Behind a telescope mount's socket panel, a pair of these holds the circuit board square to the panel while users push plugs in with up to 50 N; 600 are needed a year. Measured back from the panel's inner face and up from the lower of two M3 panel screws, which are 22 mm apart in height and reach 3 mm in, the board's underside lies at 3.9 mm, its two M3 holes are 10 and 41 mm back, and solder joints stand out below it between them. The housing's floor is 3.5 mm below the lower screw; under each of the pair it curves up into the side wall at a radius of 8.5 mm, starting 1.5 mm outside the centre line of one bracket and 2.5 mm outside that of the other. The board's edge passes 3.5 mm to one side of the bracket's centre line, and behind the upright the board begins 6.5 mm from the panel.

The space settles an L shape: an upright on the panel and an arm under the board. The upright is 28 mm tall and 4 mm thick, which gives the panel screws their full 3 mm of thread. At 6 mm wide it passes the board's edge with 0.5 mm to spare.

The arm is 44.5 mm long and 6.9 mm high, and clears the floor by 0.5 mm, or by 0.36 mm and 0.48 mm at the pair's outer edges, which stand over the curves. It touches the board only round the two screws. Between them it is cut down by 2.5 mm over 24 mm, because bare metal against the solder joints would short them.

The 50 N push goes through two brackets and four panel screws, 12.5 N each if they share it evenly; a plug near one bracket loads that one more. Even with all 50 N on one upper screw, 18.1 mm above the arm, the 6 x 4 mm upright would bend by less than 0.05 mm, at 57 MPa, so stiffness is no concern at this section. A 2 mm radius fills the inner corner.

I mill the profile from 6061-T6 plate. A bent strip would need a forming tool, and its corner radius would take the board's room.

CAD program (build123d, mm):

```python
"""Board bracket, drawn from its own centre line in x and from the housing's centre in y and z: the panel's inner face is at y = -47, the lower panel screw at z = -41.5, and +y runs back from the panel."""

from build123d import *

PITCH = {2: 0.4, 3: 0.5, 4: 0.7, 5: 0.8, 6: 1, 8: 1.25, 12: 1.75}
TAP_DRILL = {2: 1.6, 3: 2.5, 4: 3.3, 5: 4.2, 6: 5, 8: 6.8, 12: 10.2}
BOX = 100
COVER_T = 2
WINDOW_AT = (1.5, -30.5)
WINDOW_H = 22
PANEL_T = 1
PANEL_MARGIN = 3
BOARD_TOP, BOARD_T = -36, 1.6
BOARD_SCREWS_Y = (-37, -6)
BRACKET_W, BRACKET_T, BRACKET_PAD, BRACKET_RELIEF, BRACKET_R, BRACKET_THREAD = 6, 4, 7, 2.5, 2, 4.5
COVER_Y = -BOX / 2 + COVER_T
PANEL_Y = COVER_Y + PANEL_T
BRACKET_LOW, BRACKET_TOP = WINDOW_AT[1] - WINDOW_H / 2 - PANEL_MARGIN, WINDOW_AT[1] + WINDOW_H / 2 + PANEL_MARGIN
DOWN = (Align.CENTER, Align.CENTER, Align.MAX)


def on(points, z, flip=False):
    """Places at height z; flipped ones look down."""
    return [Location((x, y, z), (180 * flip, 0, 0)) for x, y in points]


def tap(size, depth):
    """Blind threads at the current places, with the tap drill's run-on."""
    Cylinder(size / 2, depth, align=DOWN, mode=Mode.SUBTRACT)
    Cylinder(TAP_DRILL[size] / 2, depth + 2 * PITCH[size], align=DOWN, mode=Mode.SUBTRACT)


def sink(d, depth):
    """Flat-bottomed holes at the current places."""
    Cylinder(d / 2, depth, align=DOWN, mode=Mode.SUBTRACT)


low, top = BRACKET_LOW, BRACKET_TOP
seat, back, (near, far) = BOARD_TOP - BOARD_T, PANEL_Y + BRACKET_T, BOARD_SCREWS_Y
with BuildPart() as bracket:
    with BuildSketch(Plane.YZ) as side:
        Polygon((PANEL_Y, low), (far + BRACKET_PAD / 2, low), (far + BRACKET_PAD / 2, seat), (back, seat), (back, top), (PANEL_Y, top), align=None)
        fillet(side.vertices().sort_by_distance((back, seat, 0))[0], BRACKET_R)
        with Locations(((near + far) / 2, seat - BRACKET_RELIEF)):  # keeps clear of the board's underside
            RectangleRounded(far - near - BRACKET_PAD, 4 * BRACKET_RELIEF, BRACKET_R, align=(Align.CENTER, Align.MIN), mode=Mode.SUBTRACT)
    extrude(amount=BRACKET_W / 2, both=True)
    with Locations(*on([(0, y) for y in BOARD_SCREWS_Y], seat)):
        sink(3, seat - low)
    with Locations(Plane.XZ.offset(-PANEL_Y)):
        with Locations((0, top - PANEL_MARGIN)):
            sink(3, BRACKET_T)
        with Locations((0, low + PANEL_MARGIN)):
            tap(3, BRACKET_THREAD)

result = bracket.part
```
